Over a robot's elbow a 38 mm cable conduit comes down into the arm through an M50 gland, and this part holds the gland against the conduit's pull and knocks by hand. It hangs between two upright legs whose faces are 84 mm apart, with countersunk M4 screws coming in from outside, 20 mm to each side of the gland's axis and 16 mm below the part's top. The plastic roof above squeezes an 80 x 74 mm foam pad on that top, but stands on the top itself with four 8 mm bosses that pass through the pad. It is held by four M4 screws through these bosses, 26 mm each way from the axis, put in from above when nothing below can be reached; an earth wire also ends here. Output is 800 a year.

It needs a level top for the gland and pad and two upright sides for the legs, which makes a channel. It is laser cut from 1.9 mm steel and both flanges are folded down, 84 mm over the outside, 80 mm long and 24 mm deep. The folds stiffen the top against a knock on the gland.

The gland's hole is 50.5 mm. About 13 mm of flat sheet remains between it and each bend.

All eight M4 threads are clinch nuts in 5.4 mm holes, four in the top for the roof and two in each flange for the legs. They are fixed before assembly, so no one has to reach a nut under the roof. The top four lie 36.8 mm from the axis, so their 7.9 mm bodies clear the corners of the gland nut, which is eight-sided and 58 mm across its flats, by 1.4 mm.

A 4 mm hole in one flange takes a pressed earth stud. The sheet is zinc plated, so it conducts where the stud and legs touch it.

The part in build123d (millimetres):

```python
"""Conduit bracket. A channel, open below, with its top face at z = 0."""

import math
from types import SimpleNamespace as Sizes
from build123d import *

DOWN = (Align.CENTER, Align.CENTER, Align.MAX)
FLIP = Rot(0, 180, 0)


def corners(dx, dy, x=0):
    return [(x + dx, dy), (x - dx, dy), (x - dx, -dy), (x + dx, -dy)]


CLINCH = {3: (4.2, 6.3, 1.5), 4: (5.4, 7.9, 2)}  # shank, body, height
SHEET = 1.9
ELBOW_ADAPTER = Sizes(size=(84, 84, 6), pilot=66, pilot_high=5, oring=72, screws=corners(35, 35), deep=10, side_x=14, side_deep=8, pin_x=24, outlet=(27, 42, 180))
COVER_TOP = 278
COVER_WALL = 3
ROOF_SCREWS = corners(26, 26)
GLAND_THREAD = 50
GLAND_CUTOUT, STUD = GLAND_THREAD + 0.5, 4
GLAND_SEAL = Sizes(size=(80, 74, 8), thick=4, gap=2.7, bore=57)  # a foam pad on the bracket, hugging the gland; the roof comes down on its face
BRACKET = Sizes(long=GLAND_SEAL.size[0], top=COVER_TOP - COVER_WALL - GLAND_SEAL.gap, flange=24, bend=2, screws=20)


def on(points, z):
    return [Pos(x, y, z) for x, y in points]


def sink(d, deep):
    Cylinder(d / 2, deep, align=DOWN, mode=Mode.SUBTRACT)


BRACKET_HALF = ELBOW_ADAPTER.size[1] / 2
BRACKET_SCREW_DROP = 16
BRACKET_SCREWS = [Pos(x, y, -BRACKET_SCREW_DROP) * Rot(-math.copysign(90, y), 0, 0) for x, y in corners(BRACKET.screws, BRACKET_HALF)]
ARM_EARTH = Pos(0, -BRACKET_HALF, -BRACKET_SCREW_DROP) * Rot(-90, 0, 0)

with BuildPart() as bracket:
    with BuildSketch(Plane.YZ):
        for inset, mode in ((0, Mode.ADD), (SHEET, Mode.SUBTRACT)):
            with Locations((0, -inset)):
                RectangleRounded(2 * (BRACKET_HALF - inset), 4 * BRACKET.flange, BRACKET.bend + SHEET - inset, align=(Align.CENTER, Align.MAX), mode=mode)
        Rectangle(4 * BRACKET_HALF, 2 * BRACKET.flange, mode=Mode.INTERSECT)
    extrude(amount=BRACKET.long / 2, both=True)
    sink(GLAND_CUTOUT, SHEET)
    with Locations(*on(ROOF_SCREWS, 0), *BRACKET_SCREWS):
        sink(CLINCH[4][0], SHEET)
    with Locations(ARM_EARTH * FLIP):
        sink(STUD, SHEET)

result = bracket.part
```
